- Signal light round the top edge of a mobile robot: it spreads the colour of LED strips so that people see it from every side. One piece covers half the outline.
- Outline to follow, outside: 1100 mm long side and half of each 720 mm end, corner radius 30 mm. The other half meets it at the middle of both ends.
- Above: an aluminium lid half, underside at z 328, to which it is bonded with elastic adhesive tape. It lifts off with the lid.
- Below: a painted cover, top at z 305, which stays in place.
- LED strips stand on the cover, their fronts 14 mm inside the outline.
- Knocks from passing trolleys; indoor.
- 120 a year, with no budget for moulds.

The section is the same all the way round, so the band can be a straight strip with two bends. I laser cut it from 5 mm opal acrylic, 21.5 mm high and about 1.79 m long, and bend both corners hot over a simple form. At this thickness acrylic would crack if it were bent cold to a 25 mm inside radius.

Opal sheet scatters the light itself, and 9 mm of air between LEDs and band helps to blend the single points.

The band hangs from the lid alone, 0.5 mm over the cover, so that it slides off with the lid without scraping the paint. Its height leaves room for tape 1 mm thick: strip, tape and gap together fill the 23 mm between cover and lid. A strip 22.5 mm high would take up 23.5 mm with its tape, and press on the cover. Each end stops 0.25 mm short of the middle, so the two halves meet with a 0.5 mm gap.

CAD program (CadQuery, mm):

```python
"""Light band. z = 0 is its lower edge, which sits at z 305.5 on the robot; x and y start from the robot's middle."""

import cadquery as cq

base_x, base_y, corner_r = 550, 360, 30  # half length, half width
band_z = 305
deck_top = 328
band_t = 5
lid_gap = 0.5
tape_t = 1  # elastic adhesive tape, between band and lid


def block(x, y, r):
    """A block from the lid gap out to x and y, as high as the band, with its two far corners rounded."""
    return (
        cq.Workplane("XY", origin=(0, lid_gap / 2, 0))
        .box(2 * x, y - lid_gap / 2, deck_top - band_z - lid_gap - tape_t, centered=(True, False, False))
        .edges("|Z and >Y")
        .fillet(r)
    )


result = block(base_x, base_y, corner_r).cut(block(base_x - band_t, base_y - band_t, corner_r - band_t))
```
